- Function: the fixed lower race that stops a caster's fork from tipping, and carries the fork when the cart is lifted.
- Datum: the swivel axis and the top of the nut on which the cup rests.
- Nut: M12, 18 mm across flats. It is turned to set the play, so the cup must slide on the 12 mm pin.
- Balls: 18 of 4.76 mm on a 28.5 mm circle, centres about 5.3 mm above the nut.
- Above and around the balls turns a hat-shaped race: wall 33.5 mm inside, roof level with the ball tops.
- Load at rest: 1,700 N downwards, mostly on one side, centred about 10.7 mm off the axis. Kerbs give short peaks.
- Greased, sheltered, 0 to 40 °C.
- 50,000 a year.

The nut supports only the middle, while the balls press 14.25 mm out, so the disc works in bending and gets thick sheet: 4 mm S355 strip. The track is pressed in, not cut, and the full thickness stays beneath it. Case-hardening keeps the balls from denting it.

The groove is 1.25 mm deep with a 2.5 mm radius for the 2.38 mm ball, so its flanks also take side force. A rounded inner lip of 6 mm leads into it. Between this lip and the roof of the turning race about 4 mm remains, too little for a 4.76 mm ball to escape.

At 32 mm across, the disc leaves 0.75 mm to the turning wall all round. The level middle, 19.5 mm across, seats the nut's flats, and the 12.3 mm hole slides on the pin. Blanking, pressing, trimming and piercing make it in simple dies.

The model, in FreeCAD:

```python
"""Lower cup. Z points up the swivel axis from the top of the level middle; the nut's top is at Z = -4."""

from math import asin, atan2, cos, sin, sqrt, tan

import FreeCAD as App
import Part
from FreeCAD import Vector

LOWER_PCD = 28.5
LOWER_GROOVE_R = 2.5
LOWER_CUP_D, LOWER_CUP_T, LOWER_GROOVE_W, LOWER_GROOVE_DEPTH, LOWER_LIP_R = 32, 4, 9, 1.25, 6
PIN_HOLE_D = 12.3

# slope of the straight flank between the lip and the groove
run = LOWER_GROOVE_W / 2
flank = sqrt(run**2 + LOWER_GROOVE_DEPTH**2
             - 2 * (LOWER_LIP_R + LOWER_GROOVE_R) * LOWER_GROOVE_DEPTH)
slope = 2 * atan2(LOWER_GROOVE_DEPTH, run + flank)

lip_x = (LOWER_PCD - LOWER_GROOVE_W) / 2
groove_x = LOWER_PCD / 2


def lip(radius, angle):
    """Point of the lip's bend, at an angle from its top."""
    return Vector(lip_x + radius * sin(angle), 0, -LOWER_LIP_R + radius * cos(angle))


def groove(radius, angle):
    """Point of the groove's bend, at an angle from its bottom."""
    return Vector(groove_x + radius * sin(angle), 0,
                  LOWER_GROOVE_R - LOWER_GROOVE_DEPTH - radius * cos(angle))


# the underside runs parallel to the top, one thickness below it
under_lip_r = LOWER_LIP_R - LOWER_CUP_T
under_groove_r = LOWER_GROOVE_R + LOWER_CUP_T

# where the rim cuts the top flank and the underside of the groove
rim_r = LOWER_CUP_D / 2
flank_start = groove(LOWER_GROOVE_R, slope)
rim_top = Vector(rim_r, 0, flank_start.z + (rim_r - flank_start.x) * tan(slope))
rim_angle = asin((rim_r - groove_x) / under_groove_r)
rim_bottom = groove(under_groove_r, rim_angle)

hole_top = Vector(PIN_HOLE_D / 2, 0, 0)
hole_bottom = Vector(PIN_HOLE_D / 2, 0, -LOWER_CUP_T)

profile = Part.Wire([
    Part.makeLine(hole_top, lip(LOWER_LIP_R, 0)),
    Part.Arc(lip(LOWER_LIP_R, 0), lip(LOWER_LIP_R, slope / 2), lip(LOWER_LIP_R, slope)).toShape(),
    Part.makeLine(lip(LOWER_LIP_R, slope), groove(LOWER_GROOVE_R, -slope)),
    Part.Arc(groove(LOWER_GROOVE_R, -slope), groove(LOWER_GROOVE_R, 0), flank_start).toShape(),
    Part.makeLine(flank_start, rim_top),
    Part.makeLine(rim_top, rim_bottom),
    Part.Arc(rim_bottom, groove(under_groove_r, 0), groove(under_groove_r, -slope)).toShape(),
    Part.makeLine(groove(under_groove_r, -slope), lip(under_lip_r, slope)),
    Part.Arc(lip(under_lip_r, slope), lip(under_lip_r, slope / 2), lip(under_lip_r, 0)).toShape(),
    Part.makeLine(lip(under_lip_r, 0), hole_bottom),
    Part.makeLine(hole_bottom, hole_top),
])

result = Part.Face(profile).revolve(Vector(0, 0, 0), Vector(0, 0, 1), 360)
Part.show(result)
```
